The folding arm of a spraying drone swings on one removable pin. The design needs 160,000 pins a year.

- Datum: the middle of the hinge. Two fixed aluminium ears lie from 28 to 42 mm on either side of it, with reamed 12 mm bores in line.
- Between them the arm's knuckle turns on two polymer bushes, bore 12.03 mm, each reaching from 13 to 28 mm from the middle.
- In the worst manoeuvre the arm puts 370 N m across the pin, as a couple between the bushes.
- The arm folds by hand through 120°, a few times a day.
- The pin goes in from above and must not work out either way under vibration. A service shop must be able to remove it.
- Pesticide mist and daily hosing.

The couple decides the material. The ears react with 370 N m / 70 mm = 5.3 kN each, 14.6 mm from the bush centres. That bends the pin with 77 N m, or about 460 MPa on a 12 mm section. Soft stainless would yield, so the pin is 420 stainless, hardened to 46 HRC.

Cold heading forms the 18 × 3 mm head with little waste at this volume. The shank is then ground to 11.96 mm to slide through ears and bushes, and its 0.8 mm chamfer leads it in.

The head stops the pin at the top. An M6 thread, 13 mm deep, takes a screw and washer at the bottom, and locking compound keeps the screw from shaking loose. The shank is 83.8 mm long against 84 mm across the ears, so the washer bears on the ear and not on the pin's end. The drilled hole ends short of the bush's centre, where the bending peaks.

The head is round and the shank slides in every bore, so with only friction to hold the pin, a shop that undoes the locked screw may just spin it. The head therefore has a 6 mm hexagon socket, 3 mm deep, where a key holds the pin while its screw is turned. That is a size above the 5 mm key of an M6 cap screw, and the heading forms it too. Its floor lies level with the ear's top, so it takes nothing from the shank in the ears.

CAD program (build123d, mm):

```python
"""Hinge pin, head up; z = 0 is its lower end, 41.8 mm below the middle of the hinge."""

import math
from build123d import *

BASE_H = 42
PIN_D = 12
KEY_AF, KEY_DEPTH = 6, 3  # socket in the head, to hold the pin while its screw is turned
PITCH = {3: 0.5, 4: 0.7, 5: 0.8, 6: 1, 8: 1.25}
Z = Vector(0, 0, 1)
CUT = Mode.SUBTRACT


def tan(angle):
    return math.tan(math.radians(angle))


def facing(at, along, x=None):
    return Plane(Vector(at), x_dir=x, z_dir=along).location


def outline(corners, z=0, radius=0, plane=Plane.XY):
    with BuildSketch(plane.offset(z)) as sketch:
        Polygon(*corners, align=None)
        if radius:
            fillet(sketch.vertices(), radius)
    return sketch.sketch


def turned(profile, mode=Mode.ADD):
    """A profile of (radius, z), revolved about z."""
    revolve(outline(profile, plane=Plane.XZ), Axis.Z, mode=mode)


def hexagon(flats, z0, z1, mode=Mode.ADD):
    r = flats / math.sqrt(3)
    corners = [(r * math.cos(math.radians(60 * k)), r * math.sin(math.radians(60 * k))) for k in range(6)]
    extrude(outline(corners, z0), z1 - z0, dir=Z, mode=mode)


def hole(at, along, d, depth, **more):
    return {"at": list(Vector(at)), "along": list(Vector(along)), "d": d, "depth": depth, **more}


def tapped(at, along, size, depth):
    return hole(at, along, round(size - PITCH[size] + 0.01, 1), depth + 3 * PITCH[size], tap=size, tap_depth=depth)


def drill(holes):
    """Drilled holes with their 118 degree points; threads at the major diameter."""
    bits = []
    for h in holes:
        r, depth = h.get("ream", h["d"]) / 2, h["depth"]
        mouth = [(h["tap"] / 2, h["tap_depth"]), (h["tap"] / 2, 0)] if "tap" in h else [(r, 0)]
        with BuildPart(mode=Mode.PRIVATE) as bit:
            turned([(0, 0), (0, depth + r / tan(59)), (r, depth), *([(r, h["tap_depth"])] if "tap" in h else []), *mouth])
        bits.append(facing(h["at"], h["along"]) * bit.part)
    if bits:
        add(bits, mode=CUT)


PIN_PROFILE = [(PIN_D / 2 - 0.8, 0), (PIN_D / 2 - 0.02, 0.8), (PIN_D / 2 - 0.02, 2 * BASE_H - 0.2), (9, 2 * BASE_H - 0.2), (9, 2 * BASE_H + 2.8)]
PIN_HOLE = tapped((0, 0, 0), Z, 6, 13)

with BuildPart() as pin:
    turned([(0, 0), *PIN_PROFILE, (0, PIN_PROFILE[-1][1])])
    drill([PIN_HOLE])
    hexagon(KEY_AF, PIN_PROFILE[-1][1] - KEY_DEPTH, PIN_PROFILE[-1][1], CUT)

result = pin.part
```
